Closes the back of a robot's elbow housing and carries a motor. Datum: roll axis, seen from behind; z up.
- Housing face: an octagon 156 mm across flats, with a neck below it up to 124 wide, ending at z = −128.
- Motor axis at z = −86.3. The motor sits on a sliding plate, held by four M4 at 75 x 26 mm about that axis, which moves 1.5 mm down to tighten a belt and 6 up. Its pulley, 63 across, passes through. The tips of its own screws, on a 70 circle, end about flush with the sliding plate.
- On the roll axis: a tube holder with a 96 mm pilot and three M4 on a 108 circle, the first at the top. With it removed, a belt 88 mm across must pass.
- Belt pull: about 130 N at peak.
- Yearly: 300.

Two large openings, 86.3 mm apart, govern this plate. The upper one is 96.2 mm, for the tube holder's pilot and the belt. The lower one is 66, for the 63 mm pulley. Between them remains a web of 86.3 − 48.1 − 33 = 5.2 mm, so neither can grow.

A flat 5 mm plate of 6061-T6 is enough for the small belt pull, and takes M4 threads over seven turns without nuts behind. The sliding plate and the tube holder are both screwed into it. Four 9 mm holes give the tips of the motor's screws 2.5 mm of room round the working position.

The outline follows the housing: octagon above, neck below, corners rounded by 3 mm. Eight M4 screws hold it, six round the octagon and two at the bottom of the neck, near the motor. Outline and openings are laser-cut, then the threads are tapped.

The model, in CadQuery:

```python
"""Rear plate. The origin lies on the elbow axis, 200 below the roll axis; x runs forward, z up, and the plate's back is at x = 75."""

import math
import cadquery as cq

J4_Z = 200  # roll axis above the elbow axis
ELBOW_BACK = 80
HEAD_R = 78
POD_Y = 62
BELT_C = 86.3
J4_MOTOR_Z = J4_Z - BELT_C
REAR_T, REAR_LOW = 5, 73  # rear plate
BELT_WINDOW = 96
MOTOR_PCD = 70
CLEAR = {4: 4.5}

REAR_X = ELBOW_BACK - REAR_T
SLIDE_SPAN = 75
GUIDE_PCD = BELT_WINDOW + 12

flat = HEAD_R * math.tan(math.pi / 8)
half = [
    (POD_Y - 4, REAR_LOW),
    (POD_Y, 112),
    (52, 126),
    (52, J4_Z - 58),
    (HEAD_R, J4_Z - flat),
    (HEAD_R, J4_Z + flat),
    (flat, J4_Z + HEAD_R - 1),
]


def back(z=0):
    """A workplane on the plate's back, y to the right and z up."""
    return cq.Workplane("YZ", origin=(REAR_X, 0, z))


plate = (
    back()
    .polyline([*half, *((-y, z) for y, z in half[::-1])])
    .close()
    .extrude(REAR_T)
    .edges("|X")
    .fillet(3)
)

# belt window and motor opening
plate = plate.cut(back(J4_Z).circle((BELT_WINDOW + 0.2) / 2).extrude(REAR_T))
plate = plate.cut(back(J4_MOTOR_Z).circle(66 / 2).extrude(REAR_T))

# clearance holes for the plate's own screws
plate = plate.cut(back(J4_Z).polarArray(155 / 2, -22.5, 225, 6).circle(CLEAR[4] / 2).extrude(REAR_T))
plate = plate.cut(back().pushPoints([(51, 81), (-51, 81)]).circle(CLEAR[4] / 2).extrude(REAR_T))

# M4 threads for the motor's tensioning plate and the belt guide
plate = plate.cut(back(J4_MOTOR_Z).rarray(SLIDE_SPAN, 26, 2, 2).circle(4 / 2).extrude(REAR_T))
plate = plate.cut(back(J4_Z).polarArray(GUIDE_PCD / 2, 90, 360, 3).circle(4 / 2).extrude(REAR_T))

# room for the tips of the motor's screws
plate = plate.cut(back(J4_MOTOR_Z).polarArray(MOTOR_PCD / 2, 45, 360, 4).circle(9 / 2).extrude(REAR_T))

result = plate
```
